- One of two side walls that hold a small tilting camera at the nose of a quadcopter.
- Datum: the camera's tilt axis; sizes in mm.
- It stands between two plates. Their inner faces lie 7.5 below and 12.5 above the axis, and their front edges 7 aft of it.
- Each plate, 2.5 thick below and 3 above, has a slot 4.2 wide and 5.2 long, centred 14.5 aft and 11.7 from the craft's middle.
- The camera's flank lies 9.5 from the middle and must touch nothing hard.
- A soft insert in the wall carries two M2 screws with 5 mm washers: one on the axis, one 6 above it that swings 30 degrees aft.
- 200 a year. The craft is near its mass limit and hits walls nose first.

No screws are needed: a tab above and one below drop into the plates' slots, and the closed frame holds the cheek. The tabs are 5 mm long and end 0.3 mm short of the plates' outer faces. The sheet is 4 mm thick to fit the 4.2 mm slots, and its inner face then lies 0.2 mm off the camera.

I rout it from 7075-T6, whose high yield strength helps against nose knocks. The window for the insert is an oval of 10.5 x 14.5 mm, wide enough for the upper washer to swing aft. At least 2 mm of metal remains round it.

Behind the window only two legs, 2.5 mm high, run back to the tabs, which saves mass. The tabs' corners are relieved by a 1 mm radius, so the cheek sits flat on the plates. The shape is flat and symmetrical through its thickness, so one piece serves left and right.

The model, in build123d:

```python
"""Camera cheek."""

from build123d import *

FOOT_T = 2  # landing pads
LOWER_T, POST_L, TOP_T = 2.5, 20, 3
Z_FLOOR = FOOT_T + LOWER_T
Z_UNDER = Z_FLOOR + POST_L
DECK_FRONT = -42.5
SPOKE_FILLET = 2.5
INSIDE_R = 1  # smallest inside corner that the router leaves
SIDES = (-1, 1)
PIVOT_Y = -49.5
PIVOT_Z = Z_FLOOR + 7.5
CHEEK_T = 4
CHEEK_NOSE, CHEEK_CHIN, CHEEK_R = -7.8, 1.2, 1.5
CHEEK_WAIST, CHEEK_HEEL, CHEEK_LEG = 10, 18.5, 2.5  # legs
TAB_Y = 14.5
TAB_L = 5
TAB_SHORT = 0.3
OVAL = (10.5, 14.5)
OVAL_AT = (0.6, 3.2)


def cheek_sketch():
    """x runs aft from the camera's pivot, y up."""
    low, high = Z_FLOOR - PIVOT_Z, Z_UNDER - PIVOT_Z
    chin = DECK_FRONT - PIVOT_Y
    with BuildSketch() as cheek:
        Polygon((CHEEK_NOSE, low + CHEEK_CHIN), (chin - 3, low + CHEEK_CHIN), (chin, low), (CHEEK_HEEL, low), (CHEEK_HEEL, high), (CHEEK_NOSE, high), align=None)
        fillet([v for v in cheek.vertices() if v.X < chin - 1], CHEEK_R)
        with Locations((CHEEK_WAIST, (low + high) / 2)):
            RectangleRounded(CHEEK_HEEL, POST_L - 2 * CHEEK_LEG, SPOKE_FILLET, align=(Align.MIN, Align.CENTER), mode=Mode.SUBTRACT)
        with Locations((TAB_Y, high)):
            Rectangle(TAB_L, TOP_T - TAB_SHORT, align=(Align.CENTER, Align.MIN))
        with Locations((TAB_Y, low)):
            Rectangle(TAB_L, LOWER_T - TAB_SHORT, align=(Align.CENTER, Align.MAX))
        with Locations(*[(TAB_Y + sx * (TAB_L / 2 + 0.65 * INSIDE_R), y) for sx in SIDES for y in (low - 0.65 * INSIDE_R, high + 0.65 * INSIDE_R)]):
            Circle(INSIDE_R, mode=Mode.SUBTRACT)  # corner reliefs
        with Locations(OVAL_AT):
            SlotOverall(OVAL[1], OVAL[0], rotation=90, mode=Mode.SUBTRACT)
    return cheek.sketch


outline = cheek_sketch()
with BuildPart() as cheek:
    extrude(outline, amount=CHEEK_T, dir=(0, 0, 1))

result = cheek.part
```
